A motor must drive a 2 kg platform round a circle of 2 mm diameter at up to 1,500 rpm, and this piece joins the two. Measured up from the motor plate, the shaft is 8 mm across and 15 mm long, with a flat 3.5 mm from its axis. The plate's hole round it is 22.3 mm across, and the motor's spigot ends 1 mm below the plate's top, so a hub narrower than the hole may start level with the plate. The platform's 608 bearing, bore 8 mm, lies between 23 and 30 mm; other parts set its height, which may vary by 0.3 mm either way. A counterweight, 13 mm thick with a 16 mm bore and an M5 clamping screw, must sit between 8 and 21 mm, fitted from above with its heavy side opposite the throw. An M4 x 6 screw with a 12 mm washer keeps the bearing from leaving the end. The bearing puts 49 N of rotating load on the piece. We build 1,000 machines a year.

The piece locates three things on two axes 1 mm apart. It is turned from free-cutting steel: hub, bore and neck in one chucking, then the pin in off-centre soft jaws.

- **Shaft:** the 8.02 mm bore is 15 mm deep, so the shaft's end sets the height. The hub, 20 mm across and 8 mm high, gives an M4 set screw about 6 mm of wall to hold in.
- **Counterweight:** a 15.97 mm neck, 13 mm long, fits its bore, and the hub is its shoulder. A flat on the pin's side takes the M5 screw, which puts the heavy side opposite.
- **Pin:** 7.99 mm across and 8 mm long for a 7 mm bearing, so it slides 0.5 mm either way and never lifts the platform. With its M4 hole the root has a section modulus of 47 mm³; 49 N at 4 mm gives about 4 MPa. The bearing, not strength, sets the diameter.

Pin and collar stay inside the neck's outline, so the counterweight passes over them.

CAD program (CadQuery, mm):

```python
"""Eccentric. It sits on the end of the motor's shaft; its pin slides in the platform's bearing, so that other parts alone set the platform's height."""

import math
import cadquery as cq

THROW = 1
CHASSIS_Z = 13
POST_H = 37
TOWER_H = 59
BEARING_W = 7
JOURNAL_D = 7.99
COLLAR_D = 12
COLLAR_H = 4
CRANK_TAP = 8
SHAFT_D = 8
SHAFT_L = 18
MOTOR_PLATE_T = 3
HUB_D, HUB_H, NECK_D, NECK_H, NECK_FLAT, END_FLOAT = 20, 8, 15.97, 13, 7.3, 0.5
HUB_BORE, DRIVE_PIN_L = SHAFT_L - MOTOR_PLATE_T, BEARING_W + 2 * END_FLOAT
DISC_T = 13
MOTOR_Z = CHASSIS_Z + POST_H
TOWER_Z = CHASSIS_Z + TOWER_H
HUB_Z, CARRIER_Z = MOTOR_Z + MOTOR_PLATE_T, TOWER_Z + COLLAR_H
DRIVE_PIN_Z = CARRIER_Z - END_FLOAT - HUB_Z


def tan(degrees):
    return math.tan(math.radians(degrees))


def turned(*outline):
    """A solid of revolution about Z through (radius, height) points."""
    return cq.Workplane("XZ").polyline(outline).close().revolve(360, (0, 0, 0), (0, 1, 0))


def drilled(d, depth):
    """A blind hole from z = 0 down, with the drill's point."""
    return turned((0, 0), (0, -depth - d / 2 / tan(59)), (d / 2, -depth), (d / 2, 0))


eccentric = (
    cq.Workplane("XY")
    .circle(HUB_D / 2)
    .extrude(HUB_H)
    .faces(">Z")
    .workplane()
    .circle(NECK_D / 2)
    .extrude(NECK_H)
    .faces(">Z")
    .workplane()
    .center(0, THROW)
    .circle(COLLAR_D / 2)
    .extrude(DRIVE_PIN_Z - HUB_H - NECK_H)
    .faces(">Z")
    .workplane()
    .circle(JOURNAL_D / 2)
    .extrude(DRIVE_PIN_L)
    .faces(">Z")
    .edges()
    .chamfer(0.4)
)
eccentric = eccentric.cut(cq.Workplane("XY").circle(SHAFT_D / 2 + 0.01).extrude(HUB_BORE))
eccentric = eccentric.cut(drilled(4, CRANK_TAP).translate((0, THROW, DRIVE_PIN_Z + DRIVE_PIN_L)))
# set screw, on the shaft's flat
eccentric = eccentric.cut(cq.Workplane("XZ", origin=(0, 0, HUB_H / 2)).circle(2).extrude(-HUB_D))
# this flat keys the disc opposite the pin
eccentric = eccentric.cut(
    cq.Workplane("XY", origin=(0, NECK_FLAT, HUB_H + DISC_T / 2)).box(NECK_D, 2, 6, centered=(True, False, True))
)

result = eccentric
```
